- An upright cross-piece in a robot's narrow hull end. It ties floor and lid together and steadies the outer ends of four suspension hinge pins.
- Datum: middle of its foot on the floor, Y sideways, Z up; the front face looks toward the suspension.
- Floor: M4 screws at y ±24; 3 mm dowels at y ±12, standing 4.6 mm high. Lid: 69 mm above the floor, M4 screws at y ±12. All lie 4 mm behind the front face.
- Side walls: 7.9 mm thick, outer faces at y ±47, butting against the back.
- Hinge pins: 6 mm, at y ±40, z 7.6 and 57.6, reaching 3.8 mm past the front face. The last 1.2 mm is tapered. Up to 640 N sideways on each.
- Wishbone bushes turn 0.2 mm in front of the face.
- A cable clip on each side, M4, at z 18.6.
- Splashes and dust; 200 a year.

Four pin ends have to be held without fighting the parts that already align them. I mill the piece from 7.94 mm 6061-T6 plate, 94 × 69 mm, and black anodise it.

The pin sockets are blind, 6.15 mm wide and 4 mm deep, with a 0.6 mm lead-in. The play lets all four pins enter together, and the closed floor keeps them from creeping out. About 2 mm of each pin bears at full diameter, so 640 N gives 640 / (6 × 2) = 53 MPa, which the alloy takes easily.

A 66 × 34 mm window lightens the middle. It leaves 15 mm below for the 10 mm deep floor threads and 14 mm at each side for the clip threads, 8.5 mm deep. The dowel holes are 3.2 mm, so the plate drops onto its dowels by hand and the screws then hold it.

The model, in CadQuery:

```python
"""Neck end, drawn lying down: X is the brief's Y, Y is its Z, up from the foot.

Z runs through the plate, from the back at 0 to the front face with the pin sockets.
"""

from math import radians, tan
import cadquery as cq

GROUND_CLEARANCE = 80
SKIN = 3.42
WALL = 7.94
PITCH = {3: 0.5, 4: 0.7, 5: 0.8}
DRILL_POINT = 140
PLUS_Y = (0, 1, 0)
MINUS_Y = (0, -1, 0)
BOTH = (1, -1)
HULL_H = 69
BELLY = GROUND_CLEARANCE + 4
FLOOR_TOP = BELLY + SKIN
DOWEL_HOLE = 3.2
DOWEL_HOLE_DEPTH = 6
THREAD_DEPTH = 10
NECK_HALF = 47
CLIP_SCREW_Z = BELLY + 22
PIVOT_Y = 40
PIVOT_LOW = BELLY + 11
PIVOT_SPAN = 50
PIVOT_HIGH = PIVOT_LOW + PIVOT_SPAN
PIN_SOCKET_D, PIN_SOCKET, PIN_LEAD_IN = 6.15, 4, 0.6
SHOULDER_H = 64


def drilling(at, along, d, depth, mouth):
    """A cutter for a hole from an edge of the plate, with a drill point at its end."""
    r = d / 2
    profile = [(0, 0), *mouth, (r, depth), (0, depth + r / tan(radians(DRILL_POINT / 2)))]
    plane = cq.Plane(origin=at, xDir=(along[1], -along[0], 0), normal=(0, 0, 1))
    return cq.Workplane(plane).polyline(profile).close().revolve(360, (0, 0, 0), (0, 1, 0))


def tapped(at, along, size, depth=THREAD_DEPTH):
    """Threads stand at their major diameter."""
    pitch = PITCH[size]
    d = size - pitch
    return drilling(at, along, d, depth + 2 * pitch, [(size / 2, 0), (size / 2, depth), (d / 2, depth)])


def dowel_hole(x):
    r, countersink = DOWEL_HOLE / 2, DOWEL_HOLE + 1
    mouth = [(countersink / 2, 0), (r, countersink / 2 - r)]
    return drilling((x, 0, WALL / 2), PLUS_Y, DOWEL_HOLE, DOWEL_HOLE_DEPTH, mouth)


PLATE_LOW, PLATE_HIGH = [-24, 24], [-12, 12]
PLATE_DOWELS = [-12, 12]
PIVOTS = [(s * PIVOT_Y, z - FLOOR_TOP) for s in BOTH for z in (PIVOT_LOW, PIVOT_HIGH)]
CLIP_THREADS = [tapped((s * NECK_HALF, CLIP_SCREW_Z - FLOOR_TOP, WALL / 2), (-s, 0, 0), 4, 8.5) for s in BOTH]

brace_window = (
    cq.Workplane("XY")
    .center(0, SHOULDER_H / 2)
    .rect(66, SHOULDER_H - 30)
    .extrude(WALL)
    .edges("|Z")
    .fillet(6)
)

plate = (
    cq.Workplane("XY")
    .box(2 * NECK_HALF, HULL_H, WALL, centered=(True, False, False))
    .cut(brace_window)
    .faces(">Z")
    .workplane(origin=(0, 0, WALL))
    .pushPoints(PIVOTS)
    .cskHole(PIN_SOCKET_D, PIN_SOCKET_D + 2 * PIN_LEAD_IN, 90, PIN_SOCKET)
)

edge_holes = [
    *[tapped((x, 0, WALL / 2), PLUS_Y, 4) for x in PLATE_LOW],
    *[tapped((x, HULL_H, WALL / 2), MINUS_Y, 4) for x in PLATE_HIGH],
    *CLIP_THREADS,
    *[dowel_hole(x) for x in PLATE_DOWELS],
]
for hole in edge_holes:
    plate = plate.cut(hole)

result = plate
```
